A wheel arm on a small indoor robot rocks through 20 degrees about a fixed pivot, and this part is the surface it turns on. The arm's stainless hub has a 6.00 mm bore with a 0.3 mm lead-in at the plate end, and is 5 mm long; an M4 screw with an 8 mm washer passes through the pivot and a 4.3 mm hole in the 2 mm side plate, and must be fully tightened without gripping the hub. The wheel pushes up with at most 32 N, 27 mm outside the plate, it may lean by no more than about half a degree from play, grease is allowed, and 16,000 are needed a year.

The screw must be tight while the arm stays free, so the bush itself is clamped between plate and washer. It is 6.0 mm long: a 0.8 mm flange, the 5 mm hub and 0.2 mm of end play.

Brass runs well against a greased stainless hub and cuts quickly. The whole bush is turned from bar in one chucking, which keeps barrel, bore and flange true to each other.

The barrel measures 5.96 mm, giving 0.04 mm of play in the hub. The chamfers on barrel and hub and the end play leave at least 4.4 mm of the hub bearing on the barrel, and over that length the wheel can lean about 0.5 degrees. The offset wheel load is a moment of roughly 32 x 24 = 770 N mm, which presses the ends of the barrel at up to 6 x 770 / (5.96 x 4.4²) = 40 MPa. Greased brass bears that in slow rocking.

The flange is 9 mm across, so the hub rubs on brass and not on the plate. The bore is 4.1 mm, and a 0.3 mm chamfer leads the hub on.

The part in build123d (millimetres):

```python
"""Pivot bush."""

from build123d import *

LEAD_IN = 0.3
BUSH_D, BUSH_BORE, BUSH_FLANGE_D, BUSH_FLANGE_T = 6, 4.1, 9, 0.8  # the pivot screw clamps it to the plate
BUSH_PLAY, BUSH_END_PLAY = 0.04, 0.2  # greased; the wheel cocks by half a degree at most
HUB_L = 5
BASE = (Align.CENTER, Align.CENTER, Align.MIN)
BUSH_L = BUSH_FLANGE_T + HUB_L + BUSH_END_PLAY

with BuildPart() as bush:
    Cylinder(BUSH_FLANGE_D / 2, BUSH_FLANGE_T, align=BASE)
    Cylinder((BUSH_D - BUSH_PLAY) / 2, BUSH_L, align=BASE)
    chamfer(bush.edges().group_by(Axis.Z)[-1], LEAD_IN)
    Hole(BUSH_BORE / 2)

result = bush.part
```
